- Holds the blower motor of a robot vacuum upright, shaft up, under its impeller.
- Datum: motor axis; z = 0 on the base's inner floor; mm.
- Motor: can 32 across, 17.5 long, 45 g, front face at z 18.5, its edge rounded by 0.8. Nose 6.4 across, 1.5 high. Two M2.5 threads 22 apart, on the line from 45° to 225°. Its lugs leave the side at 225°, at z 2.5.
- Base: three bosses at z 7.5 on radius 22.5, at 45°, 165° and 285°, for 2.6 screws.
- Impeller above: underside at z 17.8 beyond radius 22, rising to z 22.7 within radius 17. Its hub's foot is at z 20.7.
- Motor screw heads are 2.1 high.
- Torque 3 mN m running at 14,000 rpm, 9 mN m stalled.
- Quantity: 50,000 a year.

The motor's threads are in its front face, so it has to hang from above, while the base's bosses end partway down the can. An inverted cup with three ears joins the two. The torque is tiny, so ABS is enough, moulded in one piece and parted under the ears.

The cup's wall is 1.6 mm. Inside it leans 1 degree, from 16.34 mm radius at the mouth to 16.15 at the motor's face, so the can enters easily and has 0.15 mm to spare all round at the top. The motor's nose centres it more closely, with 0.05 mm all round in a hole 6.5 across.

The end wall is 1.5 mm thick, flush with the motor's nose. With 2.1 mm screw heads on it, the stack ends at z 22.1, which leaves 0.6 mm under the impeller. The cup's upper edge is rounded to follow the impeller's hollow.

The ears are 8 mm wide and 1.6 thick. The cup ends at z 7.5, so the lugs below it stay free for the leads.

The model, in CadQuery:

```python
"""Blower seat."""

import math
import cadquery as cq

THIN = 1.6  # the cup's wall and its ears
DRAFT = 1.0
THIN_COVE = THIN / 2
SCREW_CLEAR = 2.9
FAN_MOTOR_D, FAN_MOTOR_NOSE_D = 32, 6.4  # 520 size, M2.5 holes 22 apart
FAN_HOLES = 22
EAR_D = 8
FAN_FACE_Z = 32
SEAT_Z, SEAT_TOP, SEAT_SCREW_R, SEAT_SCREW_TURN, LUG_TURN = 21, 33.5, 22.5, 45, 225


def lean(height, angle=DRAFT):
    """How far a drafted wall moves in over its height."""
    return abs(height) * math.tan(math.radians(angle))


def polar(r, angle):
    return r * math.cos(math.radians(angle)), r * math.sin(math.radians(angle))


def turned(points):
    """A body of revolution about z through points (r, z)."""
    return cq.Workplane("XZ").polyline(points).close().revolve(360, (0, 0, 0), (0, 1, 0))


def seat_screws():
    return [polar(SEAT_SCREW_R, SEAT_SCREW_TURN + 120 * k) for k in range(3)]


def make_blower_seat():
    """The cup that the blower's motor hangs in. Here z = 0 lies 13.5 below the base's inner floor, the brief's datum."""
    r, top = FAN_MOTOR_D / 2 + 0.15, SEAT_TOP
    foot = r + lean(FAN_FACE_Z - SEAT_Z)
    seat = (
        turned([(0, SEAT_Z), (foot + THIN, SEAT_Z), (r + THIN, top), (0, top)])
        .faces(">Z").edges().fillet(1.8)
    )
    ear = (
        cq.Workplane("XY")
        .box(16, EAR_D, THIN, centered=(True, True, False))
        .edges("|Z").fillet(3.8)
        .translate((SEAT_SCREW_R - 4, 0, SEAT_Z))
    )
    for k in range(3):
        seat = seat.union(ear.rotate((0, 0, 0), (0, 0, 1), SEAT_SCREW_TURN + 120 * k))
    cavity = (
        turned([(0, SEAT_Z), (foot, SEAT_Z), (r, FAN_FACE_Z), (0, FAN_FACE_Z)])
        .faces(">Z").edges().fillet(THIN_COVE)
    )
    return (
        seat.cut(cavity)
        .faces(">Z").workplane(origin=(0, 0, top))
        .hole(FAN_MOTOR_NOSE_D + 0.1)
        .pushPoints([polar(FAN_HOLES / 2, LUG_TURN + a) for a in (0, 180)])
        .hole(2.7)
        .pushPoints(seat_screws())
        .hole(SCREW_CLEAR)
    )


result = make_blower_seat()
```
